Two horizontal rails, one 112 mm above the other, join the columns of a patient lift across the front and carry its seat beam. This brief is for one rail; 400 are needed a year.

Datum: the front faces of the two column plates, and the midline between them.

- The ends are welded to those faces, with centres 363 mm either side of the midline.
- The user's legs swing behind the rail. The rear face of its middle stretch must stand 123 mm ahead of the datum faces.
- The seat beam's plate lies on that rear face. Four M6 bolts pass through at ±28 mm across and ±7.5 mm in height.
- An upright post of 30 × 30 × 2.5 mm tube, 82 mm long, is welded between the two rails on the midline, flush with their front and rear faces. It makes them turn together.
- The beam brings 1,200 N downward and 840 N m of twist about the crosswise axis. The two rails share both equally.
- Indoor use, wiped with disinfectant.

One tube bent to a U reaches forward round the legs and needs no corner welds. A square section gives the seat plate a flat face and resists twist well.

This rail's share of the twist is 420 N m, so 210 N m goes to each side. In 30 × 30 × 2.5 mm tube that is about 55 MPa of shear along the front. Round the corner it becomes bending in the side leg: 210 N m over 2,170 mm³, or 97 MPa. Some of the load will also push one rail and pull the other, which adds bending across the front. I choose S355 to leave room for that.

Both bends have a 55 mm centreline radius. The stretch between them stays straight, so the bolt plate lies flat. The four 6.6 mm holes go through both walls and are drilled in a jig after bending, because bending would shift them.

The model, in CadQuery:

```python
"""Front rail.

x is forward, and the datum faces lie at x = 119; y is measured from the midline and z from the tube's mid-height.
"""

import cadquery as cq

CLEAR = {3: 3.4, 4: 4.5, 5: 5.5, 6: 6.6, 8: 9, 10: 11}
RAIL_TUBE = (30, 30, 2.5, 4)
FRAME_Y = 363  # middle of each side frame
COLUMN_X = 115
RAIL_X = 257
RAIL_R = 55
RAIL_FRONT = RAIL_X + RAIL_TUBE[0] / 2
RAIL_PLATE_T = 4
RAIL_END = COLUMN_X + RAIL_PLATE_T
BEAM_BOLT_Y, BEAM_BOLT_Z = 28, 7.5


def bent_bar(w, h, r):
    """A solid bar with rounded corners, swept along the rail's path."""
    path = (
        cq.Workplane("XY")
        .moveTo(RAIL_END, -FRAME_Y)
        .lineTo(RAIL_X - RAIL_R, -FRAME_Y)
        .tangentArcPoint((RAIL_X, -FRAME_Y + RAIL_R), relative=False)
        .lineTo(RAIL_X, FRAME_Y - RAIL_R)
        .tangentArcPoint((RAIL_X - RAIL_R, FRAME_Y), relative=False)
        .lineTo(RAIL_END, FRAME_Y)
    )
    section = cq.Sketch().rect(w, h).vertices().fillet(r)
    return cq.Workplane("YZ", origin=(RAIL_END, -FRAME_Y, 0)).placeSketch(section).sweep(path)


def make_front_rail():
    w, h, wall, r = RAIL_TUBE
    rail = bent_bar(w, h, r).cut(bent_bar(w - 2 * wall, h - 2 * wall, r - wall))
    bolt_holes = (
        cq.Workplane("YZ", origin=(RAIL_FRONT, 0, 0))
        .rarray(2 * BEAM_BOLT_Y, 2 * BEAM_BOLT_Z, 2, 2)
        .circle(CLEAR[6] / 2)
        .extrude(-RAIL_TUBE[0])
    )
    return rail.cut(bolt_holes)


result = make_front_rail()
```
